A 1.3 kg parachute pack has to leave its box upward when a drone's hatch opens. A spring supplies the push. The part wanted stands between spring and pack.

Heights in mm above the part's resting plane.

- Box inside: 151 × 124, corners 16, smooth walls. The middle of each long side has a groove 12 wide and 3.5 deep, open below and closed at 160. The bottom, bonded on last, has four holes of 30 that let air in under the part.
- Spring: 47 outside diameter, standing at the centre from height 0. It is 56 long when packed and pushes with 103 N, falling to 8 N after 150 of travel.
- The part must stop after 150 and stay in the box, together with the spring.
- Cloth must not jam beside it.
- The pack needs every bit of volume.
- Sits packed for months, in heat and damp. 20 a year.

A flat piston on top of the packed spring would waste 56 mm of depth over the whole box, about 1 litre. This piston has its floor at the bottom, and a hat in the middle covers the spring. The hat takes only about 0.13 litre from the pack.

The hat is 54 mm across with a 49 mm bore, which leaves the spring 1 mm all round. Hat and floor are 2.5 mm thick.

The piston runs with 0.5 mm of play at each wall. A rim 30 mm high and 1.2 mm thick guides it against tilting and keeps cloth out of that gap.

Two tabs, 11 mm wide and 10 mm high, run in the grooves. They meet the closed ends at 160 mm, after exactly 150 mm of travel, so piston and spring stay aboard while the pack flies on.

With a plain rim, both grooves would lie open to the pack from 30 to 160 mm, 12 mm wide and 3.5 mm deep, and cloth pressed into them could catch under their closed ends. So the rim rises in front of each groove as a tongue 20 mm wide and 1.2 mm thick, up to 165 mm, with rounded corners. The tongue laps the wall by 4 mm at each side of the groove and travels with the pack, so the groove above the tab stays covered all the way. Both tongues together take only about 0.006 litre from the pack.

Sintered PA12 makes the thin rim, tongues, deep hat and tabs in one piece, and slides well on the box.

CAD program (build123d, mm):

```python
"""Ejector. A piston with a hat over the spring; its rim keeps the cloth out of the gap, and the rim's two tongues keep it out of the grooves.

Drawn in the aircraft's axes, Z up: its resting plane is z = -124.5, and its middle stands at x = 767.5, y = 0.
"""

from build123d import *

BOX_X = (692, 843)
BOX_W = 124
BOX_R = 16
BOX_LOW = -127
EJECTOR_SPRING = (47, 2.8, 11.5)
EJECTOR_L = 56
EJECTOR_T, EJECTOR_RIM, EJECTOR_PLAY, EJECTOR_TAB = 2.5, (30, 1.2), 0.5, (12, 3.5, 10)  # the tabs run in closed grooves, which keep ejector and spring in the box
EJECTOR_TONGUE = (20, 165, 8)  # width, height, corner radius; the tongues cover the grooves, which end at 160


def point(place, x=0, y=0, z=0):
    return (place * Pos(x, y, z)).position


def rod(a, b, d):
    a, b = Vector(a), Vector(b)
    return Solid.make_cylinder(d / 2, (b - a).length, Plane(a, z_dir=b - a))


def peg(place, d, z0, z1):
    return rod(point(place, z=z0), point(place, z=z1), d)


def cut(*tools):
    add(list(tools), mode=Mode.SUBTRACT)


BOX_MIDDLE, GROOVE_Y = sum(BOX_X) / 2, BOX_W / 2 + EJECTOR_TAB[1]


def box_plan(grow, grooves=None):
    """The inside of the parachute box from above, grown all round; with its grooves, grown by another amount, if that is given."""
    with BuildSketch() as sketch:
        with Locations((BOX_MIDDLE, 0)):
            RectangleRounded(BOX_X[1] - BOX_X[0] + 2 * grow, BOX_W + 2 * grow, BOX_R + grow)
            if grooves is not None:
                Rectangle(EJECTOR_TAB[0] + 2 * grooves, 2 * (GROOVE_Y + grooves))
    return sketch.face()


EJECTOR_Z = BOX_LOW + EJECTOR_T
EJECTOR_AT = Pos(BOX_MIDDLE, 0, EJECTOR_Z)
HAT_D = EJECTOR_SPRING[0] + 2 + 2 * EJECTOR_T


def upright(face, z0, z1):
    return Solid.extrude(Pos(0, 0, z0) * face, (0, 0, z1 - z0))


rim, wall = EJECTOR_RIM
wide, high, corner = EJECTOR_TONGUE
with BuildPart() as part:
    add([upright(box_plan(-EJECTOR_PLAY), EJECTOR_Z, EJECTOR_Z + rim), upright(box_plan(-EJECTOR_PLAY, -EJECTOR_PLAY), EJECTOR_Z, EJECTOR_Z + EJECTOR_TAB[2])])
    with BuildSketch(Plane.XZ) as tongue:  # drawn right across; the cut leaves one at each wall
        with Locations((BOX_MIDDLE, EJECTOR_Z)):
            Rectangle(wide, high, align=(Align.CENTER, Align.MIN))
        fillet(tongue.vertices().group_by(Axis.Y)[-1], corner)
    extrude(amount=BOX_W / 2 - EJECTOR_PLAY, both=True)
    cut(upright(box_plan(-EJECTOR_PLAY - wall), EJECTOR_Z + EJECTOR_T, EJECTOR_Z + high + 1))
    add(peg(EJECTOR_AT, HAT_D, 0, EJECTOR_L + EJECTOR_T))
    cut(peg(EJECTOR_AT, HAT_D - 2 * EJECTOR_T, 0, EJECTOR_L))

result = part.part
```
